- One half of a universal joint; one sits at each end of an electric leg. 1,200 a year.
- Datum: the joint's centre, with this part's pin axis as Y and the leg as Z.
- It holds a cross 56 mm wide on two 16 mm pins, in flanged bushes 20 outside and 13 long, with flanges 26 × 2.
- The joint's other half has ears that reach 43.1 from the centre along X, with a 19 mm radius. The heads of its pins, 24 across, reach 55. Ears and heads swing up to 43° toward this part.
- Lower end of the leg: a plate with four 9 mm holes, 34 along X and 32 along Y.
- Upper end: a central shoulder screw, M10, over a thrust washer 26 across.
- At the lower end a clip with an M4 screw holds leads that pass at X −35, Y 26.5. Its loop lies 21.5 aside and 9 off its face.
- Load: 5.4 kN along the leg, either end, reversing.

Two ears on a base, 1,200 times a year, repay a casting pattern. Ductile iron takes the reversing load, and only the base, inner faces and bores need machining.

The ears stand 60.2 mm apart: the cross, two bush flanges and 0.1 mm a side. They are 13 mm thick, as long as the bushes, with 9 mm of iron round each 20 mm bore.

The base's inner face lies 46 mm from the pins. At 43° the other half's ear corner rises to 43.3, so 2.7 mm stay free. Its pins' heads rise to 46.3, but beside the 52 mm wide base, 3.9 mm clear of its edge.

One pattern serves both ends: the 12 mm base has four M8 threads and a central M10. At the upper end the load meets in the middle. At most, 2,700 N × 36.6 mm over (52 − 10) × 12² ÷ 6 mm³ gives 98 MPa. A 2 mm fillet eases each ear's root. A blind M4 thread in the base's side takes the lead clip.

The part in CadQuery (millimetres):

```python
"""Fork."""

import math
import cadquery as cq

BUSH_D = 20
BUSH_L = 13
BUSH_FLANGE = 2
SHOULDER_SCREWS = {12: (10, 16, 18, 9, 6), 16: (12, 18, 24, 11, 8)}
CROSS_W = 56
EAR_IN, EAR_R = CROSS_W / 2 + BUSH_FLANGE + 0.1, 19
FORK_W = 52
FORK_BASE = 12
FORK_REACH = 46
FORK_HOLES = (34, 32)
YOKE_FILLET = 2
SWIVEL_D = 12

CLIP_Y, CLIP_TAP = 5, 8  # the screw of the leads' clip, in the side of the fork's base


def ear_outline(plane, foot_half, reach):
    """An ear round the origin that widens to its foot, reach below."""
    slope = math.acos(EAR_R / math.hypot(foot_half, reach)) - math.atan2(reach, foot_half)
    x, y = EAR_R * math.cos(slope), EAR_R * math.sin(slope)
    return (
        cq.Workplane(plane)
        .moveTo(-x, y)
        .lineTo(-foot_half, -reach)
        .lineTo(foot_half, -reach)
        .lineTo(x, y)
        .threePointArc((0, EAR_R), (-x, y))
        .close()
    )


def tapped(size, depth, origin):
    """Blind thread along +X, drilled three pitches deeper."""
    core, pitch = {4: (3.3, 0.7), 5: (4.2, 0.8), 6: (5, 1), 8: (6.8, 1.25)}[size]
    deep = depth + 3 * pitch
    tip = core / 2 / math.tan(math.radians(59))
    return (
        cq.Workplane("XY", origin=origin)
        .polyline([
            (0, 0),
            (0, size / 2),
            (depth, size / 2),
            (depth, core / 2),
            (deep, core / 2),
            (deep + tip, 0),
        ])
        .close()
        .revolve(360, (0, 0), (1, 0))
    )


reach = FORK_REACH
half = EAR_IN + BUSH_L

ears = cq.Plane(origin=(0, 0, 0), xDir=(1, 0, 0), normal=(0, 1, 0))
base = cq.Workplane("XY", origin=(0, 0, reach)).box(FORK_W, 2 * half, FORK_BASE, centered=(True, True, False))
gap = cq.Workplane("XY", origin=(0, 0, -reach)).box(2 * FORK_W, 2 * EAR_IN, 2 * reach, centered=(True, True, False))

result = (
    ear_outline(ears, FORK_W / 2, reach)
    .extrude(half, both=True)
    .union(base)
    .cut(gap)
    .edges("|X")
    .edges(cq.selectors.BoxSelector((-1, -EAR_IN - 1, reach - 1), (1, EAR_IN + 1, reach + 1)))
    .fillet(YOKE_FILLET)
    .faces("<Y")
    .workplane(origin=(0, 0, 0))
    .hole(BUSH_D)
    .faces(">Z")
    .workplane(origin=(0, 0, 0))
    .rect(*FORK_HOLES, forConstruction=True)
    .vertices()
    .hole(8, FORK_BASE)
    .faces(">Z")
    .workplane(origin=(0, 0, 0))
    .hole(SHOULDER_SCREWS[SWIVEL_D][0], FORK_BASE)
    .cut(tapped(4, CLIP_TAP, (-FORK_W / 2, CLIP_Y, reach + FORK_BASE / 2)))
)
```
